- Hand rail along one side of a work platform's basket, 1,100 mm above the deck.
- Datum: its front end, where the end of a 30 mm square tube meets it squarely.
- A 30 mm square front post stands under the first 30 mm.
- A 30 mm square rear post, its middle 1,010 mm back, ends at this corner and may be cut to suit. The corner must be closed against rain and have no step for a sleeve to catch on.
- A control box can hang here by a hook 32 mm wide inside.
- 500 N in any direction, anywhere along it.
- 400 a year, for outdoor use.

Tube of 30 × 30 mm continues the faces of its neighbours and leaves the hook 2 mm of play. Between post middles the span is 995 mm, so 500 N at mid-span gives 124 N m, or 69 MPa with a 2 mm wall. S355 is more than the rail itself needs.

The rear corner is the one real choice. A square-cut rail would leave a tube end open and need a cap. A 45° mitre, matched on the post, closes both tubes with one weld and leaves flush faces. The rail is therefore 1,025 mm long at its top face and 995 at its bottom, and 1,010 to the middle of the cut.

The front end is cut square, to butt on the tube ahead. Both cuts are made on the saw, and nothing is drilled.

The model, in CadQuery:

```python
"""Top rail. It runs along z from its front end at z = 0, on the tube's middle line; its top faces +x."""

import cadquery as cq

DECK_X = 700
RAIL = 30
RAIL_WALL = 2
RAIL_R = 4
POST_XS = (-310, DECK_X - RAIL / 2)


def rounded_bar(w, h, r, length):
    return cq.Workplane("XY").rect(w, h).extrude(length).edges("|Z").fillet(r)


LOOP_END_X = POST_XS[0] - RAIL / 2
TOP_RAIL_L = POST_XS[1] - LOOP_END_X  # to the middle of the mitre
length = TOP_RAIL_L
wall = RAIL_WALL
r = RAIL_R

tube = rounded_bar(RAIL, RAIL, r, length + RAIL).cut(
    rounded_bar(RAIL - 2 * wall, RAIL - 2 * wall, r - wall, length + RAIL)
)

# 45 degree mitre, longest on the +x side
mitre = (
    cq.Workplane("XZ")
    .polyline([
        (-RAIL, length - RAIL),
        (2 * RAIL, length + 2 * RAIL),
        (-RAIL, length + 2 * RAIL),
    ])
    .close()
    .extrude(RAIL, both=True)
)

result = tube.cut(mitre)
```
